- Turns air pressure into force in a 40 mm bore: at 12 bar, 1,508 N forward and 1,267 N back.
- Sits on a 10.96 mm journal, clamped with 10 kN between a 20 mm sleeve in front and a 3 mm steel washer, 38 mm across, behind. The distance between them is 29 mm.
- Carries two lip seals, 40 x 32 x 3.25 mm, one facing each chamber, and a split guide ring 1.5 mm thick and 6.2 mm wide, 39.94 mm across, which takes the side load. The piston's own metal mustn't touch the bore.
- Carries a ring magnet, 32 x 18 x 6 mm, that switches outside the cylinder must sense, with an O-ring of 28 x 2 mm to take up its play.
- An O-ring, 11 x 1.5 mm, seals the journal.
- End-stop pads strike the front face and the washer between 15.7 and 17.9 mm from the axis.
- Low moving mass; 10,000 a year.

Aluminium 6061-T6 keeps the moving mass low and doesn't screen the magnet. The piston is turned from bar. Bore, grooves and front face are cut in one chucking, so the seals run true to the rod.

The body is 39.2 mm across, 0.4 mm off the bore all round, so that the guide ring and the seals touch it and the metal doesn't. Its groove, 36.94 x 6.5 mm, lies midway between the two seal grooves of 32 x 3.5 mm.

The magnet's pocket is open to the rear and 7.5 mm deep: 6 mm of magnet and 1.5 mm for the 2 mm O-ring, which presses the magnet against the washer. A 17.5 mm hub inside carries the clamping force. The 3.2 mm skirt outside supports the washer's rim where the pads strike, and fills space that would weaken the air cushion.

The journal's O-ring sits in a 13.4 mm gland in the front face, squeezed by 19%.

CAD program (FreeCAD, mm):

```python
"""Piston."""

import FreeCAD as App
import Part
from FreeCAD import Vector

BORE = 40
BREAK, SMALL_BREAK = 0.3, 0.2  # broken edges
JOURNAL_BORE = 11
PISTON_D, PISTON_FLANGE, PISTON_LAND = 39.2, 2.5, 1.5
LIP_GROOVE_D = 32
LIP_GROOVE_WIDTH = 3.5
GUIDE_D = 39.94
GUIDE_WALL = 1.5
GUIDE_GROOVE_D, GUIDE_GROOVE_WIDTH = GUIDE_D - 2 * GUIDE_WALL, 6.5
PISTON_GLAND_D, PISTON_GLAND_DEPTH = 13.4, 2
MAGNET_WIDTH = 6
MAGNET_GAP = 1.5
HUB_D, MAGNET_POCKET_D = 17.5, 32.8  # the skirt round the magnet fills the rear cushion's dead space and bears the washer's rim
PISTON_BODY = 2 * (PISTON_FLANGE + LIP_GROOVE_WIDTH + PISTON_LAND) + GUIDE_GROOVE_WIDTH
PISTON_LENGTH = PISTON_BODY + MAGNET_GAP + MAGNET_WIDTH
LIP_GROOVES = (PISTON_FLANGE, PISTON_BODY - PISTON_FLANGE - LIP_GROOVE_WIDTH)
GUIDE_GROOVE = (PISTON_BODY - GUIDE_GROOVE_WIDTH) / 2


def section(outline):
    """The half section of a round piece, to be revolved about Z."""
    points = [Vector(r, 0, z) for r, z in outline]
    return Part.Face(Part.makePolygon(points + points[:1]))


def revolve(half):
    return half.revolve(Vector(0, 0, 0), Vector(0, 0, 1), 360)


def groove(root_d, outer_d, start, width):
    return section([(root_d / 2, start), (outer_d / 2, start), (outer_d / 2, start + width), (root_d / 2, start + width)])


PISTON_OUTLINE = [(PISTON_D / 2 - BREAK, PISTON_LENGTH), (PISTON_D / 2, PISTON_LENGTH - BREAK), (PISTON_D / 2, BREAK), (PISTON_D / 2 - BREAK, 0)]
PISTON_GLAND = [(PISTON_GLAND_D / 2 + SMALL_BREAK, 0), (PISTON_GLAND_D / 2, 2 * SMALL_BREAK), (PISTON_GLAND_D / 2, PISTON_GLAND_DEPTH), (JOURNAL_BORE / 2, PISTON_GLAND_DEPTH)]

piston = revolve(section([*PISTON_OUTLINE, *PISTON_GLAND, (JOURNAL_BORE / 2, PISTON_LENGTH)]))
for start in LIP_GROOVES:
    piston = piston.cut(revolve(groove(LIP_GROOVE_D, BORE, start, LIP_GROOVE_WIDTH)))
piston = piston.cut(revolve(groove(GUIDE_GROOVE_D, BORE, GUIDE_GROOVE, GUIDE_GROOVE_WIDTH)))
piston = piston.cut(revolve(section([(HUB_D / 2 - BREAK, PISTON_LENGTH), (HUB_D / 2, PISTON_LENGTH - BREAK), (HUB_D / 2, PISTON_BODY), (MAGNET_POCKET_D / 2, PISTON_BODY),
                                     (MAGNET_POCKET_D / 2, PISTON_LENGTH - BREAK), (MAGNET_POCKET_D / 2 + BREAK, PISTON_LENGTH)])))

result = piston
Part.show(result)
```
